A hollow gantry beam has a window at each end of its rear face, through which the fitter plugs in a motor or guides cables. Close it with a lid that comes off with common tools. Two a robot, 800 a year, the same lid at both ends.

From the beam's end and its mid-height: the window runs from 0 to 98 and is 60 high. The face is flat, 102 high, 4 mm thick, with M3 threads at 10 and 100, each 35.5 above and below the middle. A column stands against the beam's end, its rear face flush with the beam's. At one end, two cable plugs of 14 mm diameter sit 128 from the end, 15 above and below the middle. They are angled toward the end, and their leads cross in front of the window, 13.5 off the face. The lid keeps out dust and fingers and carries nothing.

Nothing loads this lid, so it is a flat plate of 1.9 mm 5052, laser-cut, tumbled and anodised. It is stiff enough between four screws.

It is 84 high and overlaps the window by 12 above and below, which puts the M3 holes 6.5 from its edges. It is 118 long: from 108 it reaches 10 past the beam's end and laps onto the flush rear face of the 30 mm wide column. A lid that stopped 1 short of the column would leave a slit 1 mm wide and 60 high, too narrow for a finger though not for fine dust, which the lid must keep out. The far edge overlaps the window by 10 yet stays 13 from the round bodies of the cable plugs. Their leads cross in front of the lid, so at that end the fitter switches the robot off and unscrews both plugs by hand before taking the lid off.

The 3.4 mm holes are symmetrical about the middle, so the lid fits the other end when turned round. The corners have a 3 mm radius.

CAD program (build123d, mm):

```python
"""Beam hatch. Origin: the beam's middle, at mid-height; the beam's end is at x = 350, its rear face at z = -97, and the lid's outside looks to -Z."""

from collections import namedtuple
from build123d import *

DOWN = (0, 0, -1)
CUT = Mode.SUBTRACT
SHEET = 1.9
CLEARANCE = {3: 3.4, 4: 4.5, 5: 5.5, 6: 6.6, 8: 9}
COUNTERBORE = {3: 6.5, 4: 8.2, 6: 11}
Fixing = namedtuple("Fixing", "points way kind size length grip")


def pm(half, middle=0):
    return middle - half, middle + half


def grid(xs, ys, zs):
    xs, ys, zs = (v if isinstance(v, (tuple, list)) else (v,) for v in (xs, ys, zs))
    return [(x, y, z) for x in xs for y in ys for z in zs]


BASE_HALF = 350
BASE_DEPTH = 600
BeltAxis = namedtuple("BeltAxis", "travel rail idler motor saddle")
X_AXIS = BeltAxis(500, 615, -318, 318, 55)
X_SEAT = 503
BEAM_REAR = X_SEAT - BASE_DEPTH
BEAM_WINDOW = (X_AXIS.motor - 66, BASE_HALF + 10), pm(30)  # at each end: for the motor and its plug, and for the leads from the column
HATCH_FIX = Fixing(grid((250, 340), pm(35.5), BEAM_REAR), DOWN, "Button", 3, 6, SHEET)


def rect(xs, ys, mode=Mode.ADD, radius=0):
    with Locations((sum(xs) / 2, sum(ys) / 2)):
        if radius:
            RectangleRounded(abs(xs[1] - xs[0]), abs(ys[1] - ys[0]), radius, mode=mode)
        else:
            Rectangle(abs(xs[1] - xs[0]), abs(ys[1] - ys[0]), mode=mode)


def rods(points, way, d, length, mode=Mode.ADD):
    with Locations(*[Plane(p, z_dir=way) for p in points]):
        Cylinder(d / 2, length, align=(Align.CENTER, Align.CENTER, Align.MIN), mode=mode)


def holes(points, way, d, depth):
    rods(points, way, d, depth, CUT)


def along(points, way, distance):
    return [tuple(Vector(p) + Vector(way) * distance) for p in points]


def cleared(fixing, sunk=0):
    """The joint's clearance holes, with their countersinks or counterbores."""
    bore, heads = CLEARANCE[fixing.size], along(fixing.points, fixing.way, fixing.grip)
    holes(fixing.points, fixing.way, bore, fixing.grip)
    if sunk:
        holes(heads, fixing.way, COUNTERBORE[fixing.size], sunk)
    if fixing.kind == "Countersunk":
        with Locations(*[Plane(p, z_dir=fixing.way) for p in heads]):
            Cone(bore / 2, 1.12 * fixing.size, 1.12 * fixing.size - bore / 2, align=(Align.CENTER, Align.CENTER, Align.MAX), mode=CUT)


with BuildPart() as hatch:
    with BuildSketch(Plane.XY.offset(BEAM_REAR)):
        rect((BEAM_WINDOW[0][0] - 10, BASE_HALF + 10), pm(42), radius=3)  # laps onto the column, to keep out dust
    extrude(amount=-SHEET)
    cleared(HATCH_FIX)

result = hatch.part
```
